Design the bearing housing that carries one wheel of a 600 g dog robot. Positions are from the body's middle, x outward along the axle.

- Two ball bearings, 6 x 10 x 3, carry the axle. Its shoulder stops against the outer one at x = 66; a shim and clip stop the inner one at x = 48.5.
- The tyre's middle plane is at x = 64.25. The wheel's hub has a 16.4 mm recess, with its floor at x = 67.7 and a 1.5 mm felt in front of it.
- The body shells grip the housing in upright slots, 2.65 wide and centred on x = 49.75. The slots are at y = ±12.5 and end at z = ±13.5.
- A steel motor bracket has its outer face at x = 41.7, with screws at z = ±10.5 and 2 mm locating holes at y = ±5.5, both at z = -10.5.

A paw puts up to 47 N on the wheel, and knocks put on more. 20,000 a year.

Two precise seats, a plate and several bosses in one piece call for moulding. Glass-filled nylon keeps the bearings in line under knocks.

A plate 30 x 27 x 2.5 mm fills the shells' slots. From it a 15 mm tube reaches into the hub's recess, so that the outer bearing's centre is 0.25 mm from the tyre's plane and the load goes straight in. At the tube's root 47 N x 13.5 mm over 274 mm³ gives 2.3 MPa, which leaves plenty for knocks.

The bearings sit 14.5 mm apart, in seats 0.04 mm under size. Between them the bore narrows to about 9 mm, a shoulder that touches only their outer rings. Pins from both sides of the mould form the seats and meet at the inner shoulder.

Two 4.8 mm bosses stand 6.8 mm inward for the motor bracket. The pegs beside them are about 1.6 mm in 2 mm holes, loose on purpose, so that the motor's shaft finds its own centre in the axle.

CAD program (FreeCAD, mm):

```python
"""Side plate. Bearing housing; the axle's hexagon and circlip shut both bearings in against its shoulder. z = 0 is the plate's inner face, at the brief's x = 48.5, and z points outward; x and y here are the brief's y and z."""

import math
import FreeCAD as App
import Part
from FreeCAD import Vector

RIB_DRAFT = 0.5
BEARING_D = 10
BEARING_W = 3
PLATE_X, PLATE_T, PLATE_HALF_Y, PLATE_HALF_Z = 48.5, 2.5, 15, 13.5
TUBE_D, TUBE_END_X, BEARING_PRESS = 15, 66, 0.04  # the outer bearing lies in the tyre's plane
MOTOR_X = 40.2
MOUNT_T = 1.5
MOUNT_SCREW = 10.5
MOUNT_PEG = 5.5
PEG_D = 2
SMALL_PILOT = 1.8
SMALL_BOSS = 4.8


def tan(degrees):
    return math.tan(math.radians(degrees))


def rounds(z, places, d, length, taper=0):
    """Bosses or holes from height z, d across there and narrowing by taper."""
    if taper:
        return [Part.makeCone(d / 2, d / 2 - length * tan(taper), length, Vector(x, y, z)) for x, y in places]
    return [Part.makeCylinder(d / 2, length, Vector(x, y, z)) for x, y in places]


def turned(profile):
    """Revolves (r, z) corners about z."""
    points = [Vector(r, 0, z) for r, z in profile]
    section = Part.Face(Part.makePolygon(points + points[:1]))
    return section.revolve(Vector(0, 0, 0), Vector(0, 0, 1), 360)


MOUNT_SCREWS = [(0, -MOUNT_SCREW), (0, MOUNT_SCREW)]
MOUNT_PEGS = [(-MOUNT_PEG, -MOUNT_SCREW), (MOUNT_PEG, MOUNT_SCREW)]

length, standoff, seat = TUBE_END_X - PLATE_X, PLATE_X - MOTOR_X - MOUNT_T, (BEARING_D - BEARING_PRESS) / 2

plate = Part.makeBox(2 * PLATE_HALF_Y, 2 * PLATE_HALF_Z, PLATE_T, Vector(-PLATE_HALF_Y, -PLATE_HALF_Z, 0))
plate = plate.makeFillet(1, [e for e in plate.Edges if abs(e.BoundBox.Center.z - PLATE_T / 2) < 0.01])

bosses = rounds(PLATE_T, [(0, 0)], TUBE_D + 0.1, length - PLATE_T, RIB_DRAFT)
bosses += rounds(-standoff, MOUNT_SCREWS, SMALL_BOSS, standoff, -RIB_DRAFT)
bosses += rounds(-standoff, MOUNT_PEGS, PEG_D + 1, standoff, -RIB_DRAFT)
bosses += rounds(-standoff - MOUNT_T, MOUNT_PEGS, PEG_D - 0.4, MOUNT_T, -2)  # loose, so that the shaft centres the motor
plate = plate.multiFuse(bosses).removeSplitter()

bore = turned([(0, 0), (seat + 0.3, 0), (seat, 0.3), (seat, BEARING_W), (4.4, BEARING_W), (4.55, length - BEARING_W), (seat, length - BEARING_W),
               (seat, length - 0.3), (seat + 0.3, length), (0, length)])
plate = plate.cut(bore)
for hole in rounds(-standoff, MOUNT_SCREWS, SMALL_PILOT, standoff + PLATE_T):
    plate = plate.cut(hole)

result = plate.removeSplitter()
Part.show(result)
```
